Visitors see a coloured, see-through round cover between a robot's base and its lid, made in two halves that pull off sideways for service; 22 halves are needed a year. Measured from the vertical axis and down from the lid's underside, each half is held at a radius of 172 mm by four M4 threads at 15° and 45° to both sides of its middle, 7 mm down, and the lid's edge is at 178 mm. Scanners look out between 192 and 244 mm down, and where the halves meet, a strut 60 mm wide and 20 mm thick slopes inward at 45°, its centre line crossing the cover 52 mm down.

A half cylinder is the simplest shape that pulls off sideways. I cut a flat acrylic blank, about 544 × 192 mm and 3 mm thick, by laser with all holes and notches in it, then roll it hot. Before cutting, the sheet is heated once to forming temperature, lying flat and free, and cooled: cast acrylic shrinks by up to 2% at its first heating, which would shift the outer holes, 136 mm along the arc from the middle, by up to 2.7 mm, and their play is only 0.5 mm. Bent cold, it would keep about 0.9% strain at its faces and could craze.

The outside radius of 175 mm stays 3 mm inside the lid's edge. The lower edge ends 192 mm down, just above the scanners' view.

Each end has half of a strut opening: 42 mm high, since a 20 mm strut at 45° is 28 mm high and climbs across the curved wall, and about 32 mm along the arc for the strut's half width of 30 mm. Screw holes of 5 mm for M4 take up forming errors, and the halves meet with a gap of about 1.2 mm.

The part in FreeCAD (millimetres):

```python
"""Drum half. z runs up from the floor, with the lid's underside at z = 712 (LID_Z); the half's middle lies toward +x."""

import math

import FreeCAD as App
import Part
from FreeCAD import Vector

CELL = 20  # slotted profile: pitch 20, slot 6, core for M5
KNEE_Z, STRUT_RISE = 611, 66
TOP_Z = KNEE_Z + STRUT_RISE
DRUM_D, DRUM_T, DRUM_LOW, DRUM_GAP, DRUM_NOTCH = 350, 3, 520, 0.2, (10.6, 640, 682)  # gap in degrees; notch: width in degrees, then its lower and upper heights
FOOT_T = 25
FOOT_Z = TOP_Z + CELL / 2
LID_Z = FOOT_Z + FOOT_T
LUG_T = 12


def polar(r, angle, z=0):
    return Vector(r * math.cos(math.radians(angle)), r * math.sin(math.radians(angle)), z)


def ring(bore, d, z0, z1, start, arc):
    points = [polar(bore / 2, start, z0), polar(d / 2, start, z0), polar(d / 2, start, z1), polar(bore / 2, start, z1)]
    profile = Part.Face(Part.makePolygon(points + points[:1]))
    return profile.revolve(Vector(0, 0, 0), Vector(0, 0, 1), arc)


DRUM_IN, DRUM_SCREW_Z, DRUM_SCREWS, DRUM_HOLE = DRUM_D / 2 - DRUM_T, LID_Z - LUG_T / 2 - 1, (-45, -15, 15, 45), 5

notch, low, high = DRUM_NOTCH
drum = ring(2 * DRUM_IN, DRUM_D, DRUM_LOW, LID_Z, DRUM_GAP - 90, 180 - 2 * DRUM_GAP)
for start in (-90, 90 - notch):
    drum = drum.cut(ring(2 * DRUM_IN - 2, DRUM_D + 2, low, high, start, notch))
for a in DRUM_SCREWS:
    drum = drum.cut(Part.makeCylinder(DRUM_HOLE / 2, DRUM_T + 2, polar(DRUM_IN - 1, a, DRUM_SCREW_Z), polar(1, a)))

result = drum
Part.show(result)
```
